Design the piece that clamps a motor's front bearing from behind, where no tool can reach once the rotor is in. Take the rear face of the bearing's 80 mm outer ring as datum. The bearing's housing ends 3 mm ahead of it, inside a 106 mm bore that runs back to the datum. Four M5 screws come through the housing from the front on a 92 mm circle, at 45° to the axes, and end 4 mm behind the datum. The housing also has a 4.3 mm hole, 5.5 mm deep, at radius 46 mm and 0°. A rotor turns 6 mm behind the datum, and its 50 mm shaft collar passes through the middle. The clamp holds 784 N of thrust toward the rotor. Yearly need: 1,500.

Each screw sees only 784/4 = 196 N of thrust, so room and reach set the shape. It is a ring turned from S355 hollow bar, 104 mm outside to pass into the 106 mm bore, and zinc plated.

A 2.5 mm rim reaches over the outer ring with 0.1 mm of play, so the bearing itself centres the keeper. The rim stops 0.5 mm short of the housing, and the screws clamp the ring instead of the housing. The 70 mm bore clears the shaft collar and keeps off the inner ring.

Behind the bearing the ring is 5 mm thick, which leaves 1 mm to the rotor. The M5 threads go right through, and the screws engage over 4 + 2.5 = 6.5 mm. A 3.98 mm reamed hole holds a pin that enters the housing and turns the threads to the screw holes.

The model, in OpenSCAD:

```openscad
// Bearing keeper. z runs forward from its back; the bearing's rear face, the brief's datum, lies at z = 5.

$fn = 96;
eps = 0.01;

EDGE = 0.5; // chamfer on machined edges
FRONT_BEARING = [40, 80, 18];
RING_SHOULDER_D = 70; // housing and keeper touch the outer ring only
KEEPER_D = 104;
KEEPER_T = 5; // behind the bearing
KEEPER_RIM = 2.5; // reaches over the outer ring, which centres the keeper
KEEPER_PLAY = 0.1;
KEEPER_PIN_HOLES = [3.98, 4.3]; // reamed in the keeper, drilled in the housing
KEEPER_CIRCLE = 92;
KEEPER_SCREW = 5;

KEEPER_H = KEEPER_T + KEEPER_RIM;
SEAT_R = (FRONT_BEARING[1] + KEEPER_PLAY) / 2;
SEAT_EDGE = 0.3;

KEEPER_OUTSIDE = [
    [KEEPER_D / 2 - EDGE, 0],
    [KEEPER_D / 2, EDGE],
    [KEEPER_D / 2, KEEPER_H - EDGE],
    [KEEPER_D / 2 - EDGE, KEEPER_H],
];
KEEPER_INSIDE = [
    [SEAT_R + SEAT_EDGE, KEEPER_H],
    [SEAT_R, KEEPER_H - SEAT_EDGE],
    [SEAT_R, KEEPER_T],
    [RING_SHOULDER_D / 2, KEEPER_T],
    [RING_SHOULDER_D / 2, EDGE],
    [RING_SHOULDER_D / 2 + EDGE, 0],
];

// A through hole on the keeper's hole circle.
module hole(d, degrees) {
    rotate([0, 0, degrees])
        translate([KEEPER_CIRCLE / 2, 0, -eps])
            cylinder(d = d, h = KEEPER_H + 2 * eps);
}

module keeper() {
    difference() {
        rotate_extrude($fn = 360)
            polygon(concat(KEEPER_OUTSIDE, KEEPER_INSIDE));
        for (i = [0:3])
            hole(KEEPER_SCREW, 45 + 90 * i);
        hole(KEEPER_PIN_HOLES[0], 0);
    }
}

keeper();
```
